At the front of a toy car, a cross beam lies on the frame, and a connector above it leads to the steering servo. One upright pin on each side must hold all three together.

Heights are from the joint between connector and beam:
1. Downward, two layers, each 7.8 mm thick and centred at 4 and 12 mm. Both have a 4.9 mm hole with recesses of 6.0 × 0.8 mm at each face.
2. Upward, the connector fills 0.3 to 7.7 mm. Its cross hole is 4.66 mm over the tips with 1.83 mm arms, and must not turn on the pin.
3. The pin may not stand out below 16 mm or above 8 mm.
4. Lifting the car by its frame pulls 3 N on each pin.
5. The layers should not rattle, yet a child can pull them apart.

Yearly quantity: 100,000.

The three neighbours ask for a round leg two layers long and a cross axle one layer long, so the pin is 23.8 mm overall.

The leg is 4.8 mm across. Ribs over 4.94 mm rub in the 4.9 mm holes and stop the rattle. At its end a 5.3 mm lip opens in the frame's lower recess. A low ridge of 5.05 mm clicks in between beam and frame, so the beam stays on the pin before the frame is added. A slit at the tip and a slot under the ridge, both 1 mm wide, let the leg close at each.

I estimate 23 N to pull the lip out, well over the 3 N load; this is to be tested. A 5.8 mm collar sits sunk in the top recess.

The cross end, 4.7 mm over the tips, presses into the connector by 0.04 mm. Only this friction holds the connector against the 3 N, so its grip is to be tested too. Acetal takes the repeated flexing. It is moulded in two halves with one core for the bore.

The part in CadQuery (millimetres):

```python
"""Long axle pin. It lies along X: x = 0 is the joint between connector and beam, and +X points down, toward the frame."""

from math import radians, tan
import cadquery as cq

PITCH = 8.0
PIN, PIN_BORE = 4.8, 2.9
PIN_RIB, PIN_LIP, PIN_RIDGE = 4.94, 5.3, 5.05  # over a pin's friction ribs, the lip at its end, and the low ridge that clicks in between two layers with 24 N
PIN_SLOT, PIN_SLIT, PIN_WINDOW = 1.0, 5.0, (1.5, 9.9)  # the slit's width, its depth in a leg of two layers, and the slot under the ridge
COLLAR, COLLAR_LENGTH, SUNK = 5.8, 1.5, 0.2  # the collar of an axle pin lies sunk in its recess
COLLAR_FLATS = 5.1  # leave room for the stub of the gate
AXLE, AXLE_ARM = 4.7, 1.87  # the cross axle over its tips, and the width of its arms
CROSS_CORNER = 0.5
DRAFT = 0.6


def turned(points):
    """The solid that an (x, radius) outline sweeps about X."""
    return cq.Workplane("XZ").polyline(points).close().revolve(360, (0, 0, 0), (1, 0, 0))


def pin_bore(start, end):
    r_start, r_end = (PIN_BORE / 2 + x * tan(radians(DRAFT)) for x in (start, end))
    return turned([(start, 0), (start, r_start), (end, r_end), (end, 0)])


def leg():
    """A split pin through two layers. Its lip snaps into the far recess, goes in with 14 N and comes out over a 45 degree flank with 23 N."""
    r, ends = PIN / 2, [PITCH - 0.1, 2 * PITCH - 0.1]
    crests = [PIN_RIDGE / 2, PIN_LIP / 2]
    lips = [
        point
        for end, crest in zip(ends, crests)
        for point in (
            (end - 0.6 - max(crest - r, 0.25), r),
            (end - 0.6, crest),
            (end - 0.45, crest),
            (end, r),
        )
    ]
    collar = (
        cq.Workplane("YZ", origin=(SUNK, 0, 0))
        .circle(COLLAR / 2)
        .extrude(COLLAR_LENGTH / 2 - SUNK)
        .intersect(cq.Workplane("XY").box(2 * COLLAR, COLLAR_FLATS, 2 * COLLAR))
    )
    # the lips run out toward the slit, so that they pass the hole when it closes
    trim = (
        cq.Workplane("YZ", origin=(COLLAR_LENGTH, 0, 0))
        .circle(COLLAR)
        .slot2D(PIN_LIP + 0.04, 2 * r + 0.04)
        .extrude(ends[-1])
    )
    ribs = (
        cq.Workplane("YZ")
        .pushPoints([(s * (PIN_RIB / 2 - 0.3), 0) for s in (-1, 1)])
        .circle(0.3)
        .extrude(PITCH / 2)
    )
    slit = (
        cq.Workplane("XY", origin=(ends[-1], 0, 0))
        .slot2D(2 * PIN_SLIT, PIN_SLOT)
        .extrude(PIN, both=True)
    )
    window = (
        cq.Workplane("XY", origin=(sum(PIN_WINDOW) / 2, 0, 0))
        .slot2D(PIN_WINDOW[1] - PIN_WINDOW[0], PIN_SLOT)
        .extrude(PIN, both=True)
    )
    return (
        turned([(SUNK, 0), (SUNK, r), *lips, (ends[-1], 0)])
        .union(collar)
        .cut(pin_bore(COLLAR_LENGTH / 2, 2 * PITCH))
        .cut(trim)
        .union(ribs.translate((PITCH / 4, 0, 0)))
        .union(ribs.translate((PITCH * 5 / 4, 0, 0)))
        .cut(slit)
        .cut(window)
    )


def shaft(start, end):
    """A length of cross axle toward -X, with a square start and a rounded end."""
    r = AXLE / 2 + 0.05
    section = cq.Workplane("YZ", origin=(end, 0, 0))
    length = start - end
    outline = [(start, 0), (start, r), (end + 0.8, r), (end + 0.25, r - 0.25), (end, r - 0.7), (end, 0)]
    return (
        section.rect(2 * AXLE, AXLE_ARM)
        .extrude(length)
        .union(section.rect(AXLE_ARM, 2 * AXLE).extrude(length))
        .edges("|X")
        .edges(cq.selectors.BoxSelector((-PITCH, -AXLE_ARM, -AXLE_ARM), (PITCH, AXLE_ARM, AXLE_ARM)))
        .fillet(CROSS_CORNER)
        .intersect(section.circle(AXLE / 2).extrude(length))
        .intersect(turned(outline))
    )


result = leg().union(shaft(SUNK, 0.1 - PITCH))
```
